Under the tank of a spraying drone hang a terrain radar and a flow meter. They need a common carrier that can be taken off with both in place.

Take the centre of the four M4 inserts in the tank's floor as datum. They lie at x ±52, y ±45, and their flanges stand 2 mm proud of the floor. The radar is 56 x 70 mm, weighs 75 g, looks straight down, and has M3 threads in its top at (-18, ±25). The meter has its threads at (32, ±12) and weighs 35 g. Hoses join it at front and rear, below the carrier. The sensors' button-head screws are 1.65 mm high.

The place is wet with pesticide and gets grit from the rotors. One each on 3,000 craft a year.

The load is 110 g and everything bolts to one level, so a flat sheet will do. I cut it by laser from 2 mm 5052, which resists water and near-neutral sprays well and is left bare. Copper fungicides and strongly alkaline mixes pit it, so it must be rinsed after they are sprayed. At 3,000 a year a press tool isn't needed.

The plate is 120 x 130 mm with 8 mm corners. Four 4.5 mm holes fit the inserts, and four 3.4 mm holes take the sensors' screws from above. Their 1.65 mm heads fit in the 2 mm gap that the inserts' flanges leave under the tank, so the plate stays flat, without spacers or sunk heads.

Two 84 x 22 mm windows, in front of and behind the sensors' screws, remove about 19 g and let water drain from the gap. They leave 8 mm of sheet at the front and rear edges and nearly 8 mm beside the mounting holes.

The model, in CadQuery:

```python
"""Sensor plate. The origin is on its underside, 4 mm below the tank's floor; y runs to the rear and z up."""

import cadquery as cq

CLEAR = {3: 3.4, 4: 4.5, 5: 5.5, 6: 6.6}
SENSOR_PLATE = (120, 130, 2)
SENSOR_SCREWS = (104, 90)
RADAR_X = -18
METER_X = 32


RADAR_SCREWS = [(RADAR_X, -25), (RADAR_X, 25)]
METER_SCREWS = [(METER_X, -12), (METER_X, 12)]

windows = (
    cq.Workplane("XY")
    .pushPoints([(0, -46), (0, 46)])
    .rect(84, 22)
    .extrude(SENSOR_PLATE[2])
    .edges("|Z")
    .fillet(8)
)

plate = (
    cq.Workplane("XY")
    .box(*SENSOR_PLATE, centered=(True, True, False))
    .edges("|Z")
    .fillet(8)
    .faces(">Z")
    .workplane(origin=(0, 0, 0))
    .rarray(*SENSOR_SCREWS, 2, 2)
    .hole(CLEAR[4])
    .pushPoints(RADAR_SCREWS + METER_SCREWS)
    .hole(CLEAR[3])
    .cut(windows)
)

result = plate
```
